The hip of a walking robot turns about a vertical axis, then about a horizontal one. This part links the two and serves both legs: 40 a year.

Origin where the axes cross; x outward along the horizontal axis, z up, mm.

- Above: a disc, 82 diameter, underside at z = 55.5. M5 threads at x = −27 and 33.5, y = ±12; 5 mm dowels at x = ±33.5, y = 0.
- Horizontal drive: case 84 diameter, from x = −11 to 32, where the leg's housing begins. Its output faces inward at x = −12: centring bore 30, eight M6 on circle 52, the first 22.5° from vertical, and 5 mm dowels at y = ±26.
- The case turns with the leg, 100° forward and 30° back.
- Leg parts sweep past at x = −21. The leg's housing is 94 in diameter round the horizontal axis from x = 32 to 62. A bridge from it to those parts swings below the axis, 48.5 from it at the nearest.

Peak loads: 300 N m about x, 150 about y, 150 about z, and 460 N of weight.

The drive's output faces inward while its case turns with the leg, so the bracket has to reach round the case. I mill it from a 7075 block as a cup with a foot on top, and anodise it.

The cup's floor is 8 mm thick and ends at x = −20, 1 mm from the parts that sweep past. Its bore is 86 mm, 1 mm clear of the case all round, inside a drum of 94 mm, which the leg's bridge passes at 1.5 mm. The rim stops at x = 27, 5 mm short of the housing, and the foot reaches over the housing with 2.5 mm to spare. Pilot and dowels centre the output and carry the torque.

Between drum and foot the body tapers to 38 mm. The foot, 80 × 38 × 6 mm, sticks out at both ends, where its four M5 screws are reached from below. At 300 N m the two far screws pull with 4.6 kN each. An M5 thread of class 10.9 yields at 14.2 × 940 = 13 kN, but a countersunk head is good for only 80% of the thread's breaking load: 0.8 × 14.2 × 1040 = 11.8 kN. That is still 2.5 times the pull.

Four shallow round recesses mark its shoulders.

CAD program (CadQuery, mm):

```python
"""Hip bracket."""

import math
import cadquery as cq

ROLL_Z = 1120
PITCH_Z = 1011
CLEAR = {5: 5.5, 6: 6.6}  # ISO 273 medium
SUNK_HEAD = 2.24
SLIP = 0.04
DOWEL_FIT = 0.02
PILOT_H = 2

# The large drive
OD = 84  # of the reducer's case
PILOT = 30  # the output's centring bore
OUT_CIRCLE, OUT_COUNT, OUT_M, OUT_START = 52, 8, 6, 22.5  # link to output
OUT_PIN_D = 5  # dowels that take the torque from output to link

YAW_H = 45
LOBE_R = 47
CUP_X, CUP_FLOOR, CUP_RIM = -20, -12, 27  # x from the leg's centre: inner face, floor and rim of the cups on the large outputs
DISC_Z = ROLL_Z - YAW_H - 0.5 - 8 - PITCH_Z  # underside of the yaw disc, above the pitch axis
PLATE = 6

shoulder_y = LOBE_R * math.cos(math.radians(35))
shoulder_z = LOBE_R * math.sin(math.radians(35))

drum = cq.Workplane("YZ", origin=(CUP_X, 0, 0)).circle(LOBE_R).extrude(CUP_RIM - CUP_X)
neck = (
    cq.Workplane("YZ", origin=(CUP_X, 0, 0))
    .polyline([
        (0, 0), (shoulder_y, shoulder_z), (19, DISC_Z),
        (-19, DISC_Z), (-shoulder_y, shoulder_z),
    ])
    .close()
    .extrude(CUP_RIM - CUP_X)
)
plate = cq.Workplane("XY", origin=(0, 0, DISC_Z - PLATE)).rect(80, 38).extrude(PLATE)

# The drum that encloses a large reducer and is bolted to its output
cup = cq.Workplane("YZ", origin=(CUP_FLOOR, 0, 0)).circle(OD / 2 + 1).extrude(CUP_RIM - CUP_FLOOR)
pilot = (
    cq.Workplane("YZ", origin=(CUP_FLOOR, 0, 0))
    .circle((PILOT - SLIP) / 2)
    .extrude(PILOT_H)
    .faces(">X")
    .edges()
    .chamfer(0.3)
)
bracket = drum.union(neck).union(plate).cut(cup).union(pilot)

# Screw holes and dowel holes for the drive's output
output_face = cq.Workplane(cq.Plane((CUP_X, 0, 0), (0, 0, 1), (-1, 0, 0)))
bracket = (
    bracket.copyWorkplane(output_face)
    .polarArray(OUT_CIRCLE / 2, OUT_START, 360, OUT_COUNT)
    .cskHole(CLEAR[OUT_M], SUNK_HEAD * OUT_M, 90)
    .copyWorkplane(output_face)
    .pushPoints([(0, -OUT_CIRCLE / 2), (0, OUT_CIRCLE / 2)])
    .hole(OUT_PIN_D + DOWEL_FIT)
)

# Screws from below and dowels to the yaw disc
plate_underside = cq.Workplane(cq.Plane((0, 0, DISC_Z - PLATE), (1, 0, 0), (0, 0, -1)))
plate_top = cq.Workplane("XY", origin=(0, 0, DISC_Z))
bracket = (
    bracket.copyWorkplane(plate_underside)
    .pushPoints([(x, y) for x in (-27, 33.5) for y in (-12, 12)])
    .cskHole(CLEAR[5], SUNK_HEAD * 5, 90)
    .copyWorkplane(plate_top)
    .pushPoints([(-33.5, 0), (33.5, 0)])
    .hole(5 + DOWEL_FIT)
)

# the eyes in its shoulders
for x in (-7, 14):
    eye = (
        cq.Workplane("XY", origin=(x, 0, 44))
        .polyline([(0, 27 + 9), (4, 27 + 9), (4, 27 - 4), (0, 27 - 4 - 0.3 * 8)])
        .close()
        .revolve(360, (0, 0), (0, 1))
    )
    bracket = bracket.cut(eye).cut(eye.mirror("XZ"))

result = bracket
```
